- Joins a carrying beam to the frame ring of a suspended tool head.
- Datum: the ring's axis and its rear face; y is up.
- Ring: 278 mm inside, 350 mm outside, with two 17.5 mm through holes at (±48, 146).
- Beam: steel, 20 mm wide and 40 mm high, centred at y = 172. It starts at this part's rear face and runs to the rear.
- Moving neighbour: a plate of 270 mm diameter turns on the same axis, 7 to 19 mm behind the ring. It must never touch.
- Wheels of 36 mm diameter stand at (±115, 96), in the same depth.
- Load: 345 N upwards on the beam, up to 223 mm behind the foot, while the head is held level.
- Indoors, oil mist. 25 needed a year.

This is a flat spreader between a narrow beam and a wide ring, so a profile cut from 20 mm S355 plate does the job. The steel welds readily to the beam; zinc plating follows the welding.

The lower edge is an arc of 139 mm radius, flush with the ring's bore and 4 mm clear of the turning plate. The foot is 176 mm wide, which keeps its lower corners 11 mm from the wheels. From its shoulders it tapers to a crown 30 mm wide, level with the beam's top. That leaves 5 mm on each side of the beam for a fillet weld.

Two 17.5 mm holes take M16 bolts. The worst moment at the ring is 345 N × 0.243 m = 84 N m. The foot tips about the top of the ring, 28 mm above the bolts, so each bolt sees 84 / 0.028 / 2 = 1.5 kN, which is little for an M16.

The part in CadQuery (millimetres):

```python
"""Foot."""

import math
import cadquery as cq

CLEAR = {3: 3.4, 4: 4.5, 5: 5.5, 6: 6.6, 8: 9, 10: 10.5, 16: 17.5}
RING_BORE = 278
BEAM_Y = 172
BEAM_H = 40
FOOT_T, FOOT_W, FOOT_CROWN, FOOT_SHOULDER = 20, 176, 30, 158
FOOT_TOP, FOOT_HEEL = BEAM_Y + BEAM_H / 2, math.sqrt((RING_BORE / 2) ** 2 - (FOOT_W / 2) ** 2)
FOOT_CORNERS = [(FOOT_W / 2, FOOT_HEEL), (FOOT_W / 2, FOOT_SHOULDER), (FOOT_CROWN / 2, FOOT_TOP),
                (-FOOT_CROWN / 2, FOOT_TOP), (-FOOT_W / 2, FOOT_SHOULDER), (-FOOT_W / 2, FOOT_HEEL)]
FOOT_BOLTS = [(-48, 146), (48, 146)]

foot = (
    cq.Workplane("XY")
    .polyline(FOOT_CORNERS)
    .threePointArc((0, RING_BORE / 2), FOOT_CORNERS[0])
    .close()
    .extrude(FOOT_T)
    .cut(
        cq.Workplane("XY")
        .pushPoints(FOOT_BOLTS)
        .circle(CLEAR[16] / 2)
        .extrude(FOOT_T)
    )
)

result = foot
```
